The gyros in our drone's flight controller must be kept from the rotors' vibration, which starts at about 53 Hz in hover. I need the layer between the controller and its tray.

The controller's flat underside is 46 x 72 mm, with 3 mm corner radii, and it weighs 87 g. The tray below is flat, 52 mm wide and longer than the controller. The layer must hold both faces without screws, also in a landing at 3 g, and must not stick out where dust and fingers catch it. Keep it under 5 mm high, because the canopy is close above. 400 a year.

Screws would carry the vibration past any soft layer, so the pad itself is the fastening: foam, glued to the tray and to the controller. It is cut from sheet on a steel-rule die.

I make it four pieces, each 6 x 6 mm, with their middles 14 mm to the sides and 22 mm along from the controller's middle. They lie 6 mm or more inside the controller's edges, so that none sticks out. The die leaves them on the sheet's backing paper at this spacing, so that they go on together. They are all alike, so the model below is one of them, and 400 drones a year take 1,600. That leaves 144 mm² of bond. The controller presses on it with 6 kPa at rest and 18 kPa at 3 g, which squeezes the foam by about 1.4 mm. On the rebound it may pull as hard, but soft foam tears only at some 80 kPa or more.

It is 4 mm thick, within the 5 mm allowed.

The pieces are so small because a soft layer keeps the rotors' vibration from the gyros only above 1.4 times the frequency at which the controller bounces on it, so that must lie under 37 Hz. On a single pad under the whole controller, 3 mm thick, it is about 120 Hz even in soft foam with a modulus of 50 kPa, and 53 Hz passes slightly amplified. The four pieces are of such foam, and their 144 mm² bring it down to about 23 Hz, which lets about a quarter of the 53 Hz through. Where they lie, the controller rocks hardly faster than it bounces. How much that damps at 53 Hz has to be measured with the gyros running.

The part in build123d (millimetres):

```python
"""Damping pad: one of the four pieces under the flight controller."""

from build123d import *

CONTROLLER_PAD_T = 4
PIECE_W = 6  # square, of 50 kPa foam: on four of them, 14 to the sides and 22 along from its middle, the controller bounces at about 23 Hz


def outline(points, radius=0, plane=Plane.XY):
    """A polygon with rounded corners, as a sketch on a plane."""
    area = sum(a[0] * b[1] - b[0] * a[1] for a, b in zip(points, [*points[1:], points[0]]))
    with BuildSketch(plane) as sketch:
        Polygon(*(points if area > 0 else points[::-1]), align=None)
        if radius:
            fillet(sketch.vertices(), radius)
    return sketch.sketch


def oblong(z, half_x, half_y, radius, x=0, y=0):
    """A rounded rectangle at height z."""
    return outline([(x + i * half_x, y + j * half_y) for i, j in ((1, -1), (1, 1), (-1, 1), (-1, -1))], radius, Plane.XY.offset(z))


thick = CONTROLLER_PAD_T

with BuildPart() as part:
    extrude(oblong(0, PIECE_W / 2, PIECE_W / 2, 0), thick)

result = part.part
```
